- Holds a 12.5 mm square cuvette in a laser beam and at temperature, up to 120 °C.
- Datum: beam axis above the underside's middle; x right, y along the beam, z up. Beam at z = 39.5, 8.5 mm above the cuvette's foot.
- Light leaves to the left, 5° off the incoming beam and 15° off the outgoing one. Windows of 15 mm are glued outside.
- Right side: 30 mm square Peltier element centred at z = 22.5; M3 screws at z = 4.5 and 40.5.
- Below: M4 screws at ±(10, 10), 3 mm dowels at ±(10, −10), 6 mm drain tube at (−5.6, 5.6).
- Front: 3 × 20 mm probe at x = 5, z = 26, 18 mm deep in the block.
- Above: a cap, its underside at z = 59.5, with M2.5 screws at (±12, 12) and 2 mm dowels at (±12, −12). Its spring, in the rear left corner, pushes the cuvette with 1.8 N.
- 100 a year.

Even temperature asks for a metal that conducts well, and the many aligned holes ask for one solid piece: 6061 milled from 30 mm square bar, 59.5 mm high, anodised black against stray light.

The well's floor is at z = 31, which puts the beam 8.5 mm above the cuvette's foot. The well is 12.9 mm square but shifted 0.2 mm, so its right and front walls are 6.25 mm from the axis. Pressed against them, the cuvette stands exactly in the middle and touches the wall next to the Peltier element. Three corners have 4 mm reliefs. The fourth is opened to 8 mm for the spring, with the 4 mm drain below.

The rear port is 10 mm wide: light at 15° is 4 mm off the axis at the outer face. The front port needs only 5 mm and the left one 4. The right wall is 8.75 mm thick, enough for M3 threads 6.3 mm deep that stay out of the well.

The part in CadQuery (millimetres):

```python
"""Cell block."""

import math
import cadquery as cq

PANEL = 2
CUVETTE = 12.5
POCKET = 12.9
LEAD_IN = 1
WELL_FLOOR = 49
BEAM_Z = WELL_FLOOR + 8.5
BENCH_TOP = 68.5
TABLE_TOP = 14
CELL, CELL_TOP, CELL_SCREWS, CELL_DOWEL, INSULATOR = 30, 77.5, 20, (3, 16), 4
CELL_Z = TABLE_TOP + INSULATOR
CELL_HEIGHT = CELL_TOP - CELL_Z
BASE_TAP = 8
CELL_PORTS = {270: 5, 90: 10, 180: 4}
WELL_RELIEF = 4
WELL_RELIEF_AT = 5.35
SPRING_ROOM = 8
DRAIN_AT = (-5.6, 5.6)
DRAIN = 4
DRAIN_TUBE = (6, 28)
DRAIN_SEAT = 6
CELL_CAP_FIXINGS = 12
CELL_CAP_PIN = (2, 4.5)
SINK = (60, 6, 20, 12)
SINK_SCREWS = 36
SINK_TAP = 6.3
PROBE = (3, 18)
PROBE_AT = (5, 44)
COOLER_Z = BENCH_TOP + PANEL - SINK[0] / 2
COVER_TAP = 6.6
FIT = 0.02
PITCH = {2: 0.4, 2.5: 0.45, 3: 0.5, 4: 0.7, 5: 0.8, 6: 1, 8: 1}


def corners(length, width, x=0, y=0):
    return [(x + i * length / 2, y + k * width / 2) for i in (-1, 1) for k in (-1, 1)]


def lead_in(side):
    """The chamfer round the mouth of a square pocket."""
    mouth = cq.Face.makePlane(side + 2 * LEAD_IN, side + 2 * LEAD_IN)
    rim = mouth.fillet2D(LEAD_IN + 0.5, mouth.Vertices()).outerWire()
    foot = rim.offset2D(-LEAD_IN, "intersection")[0].moved(cq.Location((0, 0, -LEAD_IN)))
    return cq.Workplane(obj=cq.Solid.makeLoft([rim, foot]))


def rods(d, points, depth, plane):
    """Holes along the normal of the plane (negative depth: against it)."""
    return cq.Workplane(plane).pushPoints(points).circle(d / 2).extrude(depth)


def tapped(thread, points, depth, plane):
    """Blind threads, depth deep (negative: against the normal), with the tap drill running on two pitches."""
    drill = depth + math.copysign(2 * PITCH[thread], depth)
    return rods(thread, points, depth, plane).union(rods(thread - PITCH[thread], points, drill, plane))


CELL_HOLES, CELL_DOWELS = [[(i * CELL_SCREWS / 2, i * k * CELL_SCREWS / 2) for i in (-1, 1)] for k in (1, -1)]
WELL_MIDDLE = ((CUVETTE - POCKET) / 2, (POCKET - CUVETTE) / 2)
WELL_RELIEFS = [(x, y) for x, y in corners(2 * WELL_RELIEF_AT, 2 * WELL_RELIEF_AT, *WELL_MIDDLE) if x > 0 or y < 0]
CELL_CAP_PINS, CELL_CAP_SCREWS = [[(i * CELL_CAP_FIXINGS, k * CELL_CAP_FIXINGS) for i in (-1, 1)] for k in (-1, 1)]

top, floor = CELL_HEIGHT, WELL_FLOOR - CELL_Z
BOTTOM_FACE = cq.Plane.named("XY")
TOP_FACE = cq.Plane.named("XY", (0, 0, top))
SINK_FACE = cq.Plane.named("YZ", (CELL / 2, 0, COOLER_Z - CELL_Z))
PROBE_PLACE = cq.Plane.named("XZ", (PROBE_AT[0], -CELL / 2, PROBE_AT[1] - CELL_Z))

part = cq.Workplane("XY").box(CELL, CELL, top, centered=(True, True, False))

# the well
part = (
    part.cut(cq.Workplane(TOP_FACE).center(*WELL_MIDDLE).rect(POCKET, POCKET).extrude(floor - top))
    .cut(rods(WELL_RELIEF, WELL_RELIEFS, floor - top, TOP_FACE))
    .cut(rods(SPRING_ROOM, [DRAIN_AT], floor - top, TOP_FACE))
    .cut(lead_in(POCKET).translate((*WELL_MIDDLE, top)))
)

# screws and dowels from below
part = part.cut(tapped(4, CELL_HOLES, BASE_TAP + 0.5, BOTTOM_FACE))
part = part.cut(rods(CELL_DOWEL[0] + 0.1, CELL_DOWELS, BASE_TAP, BOTTOM_FACE))

# ports into the well
for angle, d in CELL_PORTS.items():
    port = cq.Workplane("YZ", origin=(CELL / 2, 0, BEAM_Z - CELL_Z)).circle(d / 2).extrude(POCKET / 4 - CELL / 2)
    part = part.cut(port.rotate((0, 0, 0), (0, 0, 1), angle))

# heat sink screws and probe
part = part.cut(tapped(3, [(0, k * SINK_SCREWS / 2) for k in (-1, 1)], -SINK_TAP, SINK_FACE))
part = part.cut(rods(PROBE[0] + 0.1, [(0, 0)], -PROBE[1], PROBE_PLACE))

# drain
part = part.cut(rods(DRAIN, [DRAIN_AT], floor, BOTTOM_FACE))
part = part.cut(rods(DRAIN_TUBE[0] + 0.1, [DRAIN_AT], DRAIN_SEAT, BOTTOM_FACE))

# cap screws and pins
part = part.cut(tapped(2.5, CELL_CAP_SCREWS, -COVER_TAP, TOP_FACE))
part = part.cut(rods(CELL_CAP_PIN[0] - FIT, CELL_CAP_PINS, -CELL_CAP_PIN[1] - 0.5, TOP_FACE))

result = part
```
